A robot's wheel bogie rocks on this pin by 1.5 degrees one way and 4.5 the other, all day.

Measured along the pin from the middle of its support:
- The support is a cast aluminium pedestal, 26 mm wide, with a reamed 15 mm bore. An M6 x 10 set screw comes down into the bore at its middle, and its tip stops 7 mm from the pin's axis.
- On each side is an eye, 16 thick, centred 22.1 out, with a PTFE-lined bush of 15 mm bore.
- The pin goes in from the outboard side, and must come out again for service after years of use.
- It must keep the outboard eye from sliding off.
- Either eye may load it with 1.5 kN when a hard stop tips the robot onto its front casters.
- Two per robot, 2,000 a year.

Lined bushes want a smooth, hard-wearing steel shaft, so the pin is turned from 42CrMo4 and blackened. The running diameter is 14.96, a slide fit in both bushes and the pedestal.

With 1.5 kN at an eye's middle, 9.1 mm outside the pedestal, the bending stress is 1,500 × 9.1 / 329 = 41 MPa. Strength is no concern.

The shank is 60.8 long and reaches 0.3 past each eye. A head of 20 diameter and 3 thick stops the outboard eye with that 0.3 of play.

In the middle I turn a groove 8 wide, down to 14 diameter. The set screw bears on its floor and holds the pin both ways. Any burr that the screw raises stays nearly half a millimetre below the running surface, so the pin still pulls out through the bore. A lead-in at the plain end helps it through the bushes.

The model, in CadQuery:

```python
"""Rocker pin. z = 0 is the middle of the pedestal, where a set screw enters the groove."""

import cadquery as cq

LEAD_IN = 0.5
FIT = 0.04  # comes off the shaft in a running fit
ROCKER_T = 16
PEDESTAL_Y = 152
PEDESTAL = (40, 26)
ROCKER_BUSH, PIN_GROOVE = (15, 17, 17, 23), (14, 8)  # ISO 3547 flanged bush: bore, outside, length, flange
NOSE_GAP = 1.1  # a bush's flange and its play
ROCKER_Y = PEDESTAL_Y + (PEDESTAL[1] + ROCKER_T) / 2 + NOSE_GAP
END_PLAY = 0.3  # between the outboard eye and the head; the plain end reaches as far past the other eye
HEAD_T = 3


def stepped(z, way, *steps, lead=LEAD_IN):
    """The outline of a shaft's end from its face at z: each (diameter, length) begins with a lead-in."""
    points = []
    for d, length in steps:
        points += [(d / 2 - lead, z), (d / 2, z + way * lead), (d / 2, z + way * length)]
        z += way * length
    return points


PIN_HALF = ROCKER_Y - PEDESTAL_Y + ROCKER_T / 2 + END_PLAY
PIN_OUTLINE = stepped(PIN_HALF, -1, (ROCKER_BUSH[0] - FIT, 2 * PIN_HALF), (20, HEAD_T))

groove = (
    cq.Workplane("XY")
    .workplane(offset=-PIN_GROOVE[1] / 2)
    .circle(ROCKER_BUSH[0] / 2)
    .circle(PIN_GROOVE[0] / 2)
    .extrude(PIN_GROOVE[1])
)

pin = (
    cq.Workplane("XZ")
    .polyline([(0, PIN_HALF), *PIN_OUTLINE, (0, PIN_OUTLINE[-1][1])])
    .close()
    .revolve(360, (0, 0), (0, 1))
    .cut(groove)
)

result = pin
```
